Each main pivot of an air-balanced lifting arm needs a pin.

- The pin passes through two steel cheeks, each 9.5 mm thick with a 25.0 mm hole. Their outer faces are 165 mm apart.
- Between them it carries two drawn-cup needle bearings for a 25 mm shaft, with no inner rings. The bearings' middles are 54 mm each side of the pin's centre.
- Load: 25 kN across the pin, shared equally by the bearings. The joint rocks through 64°, some 200 double lifts a day.
- Plates 5 to 6 mm thick lie over the cheeks' holes and must be held to the pin.
- It must slide in and out by hand for service.
- 750 a year.

The needles roll directly on this pin, so its skin must be as hard as a bearing ring. Induction-hardened shafting brings that skin ready made and keeps a soft core that can be tapped.

Each cheek reacts 12.5 kN, 23.7 mm from the nearest bearing's middle. That is 296 N m, or 193 N/mm² in a solid 25 mm section.

The bar is faced to 165 mm, flush with the cheeks, so the end plates bear on both. It is ground centreless to 24.97 mm to slide through the holes. Each end has a 1 mm chamfer for entering the seals and an M10 thread 20 mm deep for the plates. The drilled core stops short of the bearings' middles, where bending is greatest.

The model, in OpenSCAD:

```openscad
// Link pin.

$fn = 96;

T10 = 9.53;
PITCH = 1.5;  // M10
CORE = 8.5;   // M10
INNER = 73;   // half the room between the cheeks
OUTER = INNER + T10;
PIN_D = 24.97;
PIN_TAP = 20;
CHAMFER = 1;
eps = 0.01;

// A hole that runs from the origin down to depth.
module drill(d, depth) {
    translate([0, 0, -depth])
        cylinder(d = d, h = depth + eps);
}

// Blind tapped hole, drilled three pitches past the thread.
module tap(m, depth) {
    drill(m, depth);
    drill(CORE, depth + 3 * PITCH);
}

// Half section as (radius, z), with its chamfers worked in.
module pin_profile(half, d = PIN_D) {
    polygon([
        [0, -half],
        [d / 2 - CHAMFER, -half],
        [d / 2, -half + CHAMFER],
        [d / 2, half - CHAMFER],
        [d / 2 - CHAMFER, half],
        [0, half]
    ]);
}

module pin() {
    difference() {
        rotate_extrude()
            pin_profile(OUTER);
        for (side = [0, 1])
            mirror([0, 0, side])
                translate([0, 0, OUTER])
                    tap(10, PIN_TAP);
    }
}

pin();
```
